A filament feeder's idler lever swings 5° on this small pivot. Measured from the motor's face, which has an M3 thread 4.5 mm deep, the pivot passes a 4 mm plastic wall with a 5.3 mm hole and then the lever, 13 mm wide with a 5.3 mm bore and centred 11 mm out; it must be held firmly on the motor while the lever stays free and can't slide off. The lever presses on it with 25 N, without lubrication, and ten pivots a year are enough.

The screw has to be tight and the lever loose, so the bush takes the clamping and the lever never feels it. Wall and lever add up to 17 mm. I make the shank 18 mm long, which leaves the lever 1 mm of end play, and an 8 mm flange, 3 mm thick, keeps it on.

An M3 × 25 screw goes through the 3.2 mm bore and reaches 4 mm into the motor's thread, short of its floor.

The shank is 5 mm in diameter. It passes the wall's 5.3 mm hole and stands still, and the lever's 5.3 mm bore turns easily on it. At the motor's face, 25 N at 11 mm gives 275 N mm. The chamfer leaves a ring of 4.4 and 3.2 mm there, on which that is about 46 MPa, still low for brass.

Brass C360 turns cleanly and runs dry against plastic. The bush is turned from bar, and a 0.3 mm chamfer leads it into the lever and the wall.

CAD program (build123d, mm):

```python
"""Pivot bush. Its screw draws it onto the motor's face, and leaves the lever free."""

from build123d import *

PIVOT_D, PIVOT_BORE, PIVOT_L, PIVOT_FLANGE_D, PIVOT_FLANGE_T = 5, 3.2, 18, 8, 3


def turned(*outline, mode=Mode.ADD):
    """Revolves an outline of (radius, z) about the z axis."""
    with BuildSketch(Plane.XZ, mode=Mode.PRIVATE) as half:
        Polygon(*outline, align=None)
    revolve(half.sketch, Axis.Z, mode=mode)


r, flange, top = PIVOT_D / 2, PIVOT_FLANGE_D / 2, PIVOT_L + PIVOT_FLANGE_T
with BuildPart() as bush:
    turned((PIVOT_BORE / 2, 0), (r - 0.3, 0), (r, 0.3), (r, PIVOT_L), (flange, PIVOT_L), (flange, top), (PIVOT_BORE / 2, top))

result = bush.part
```
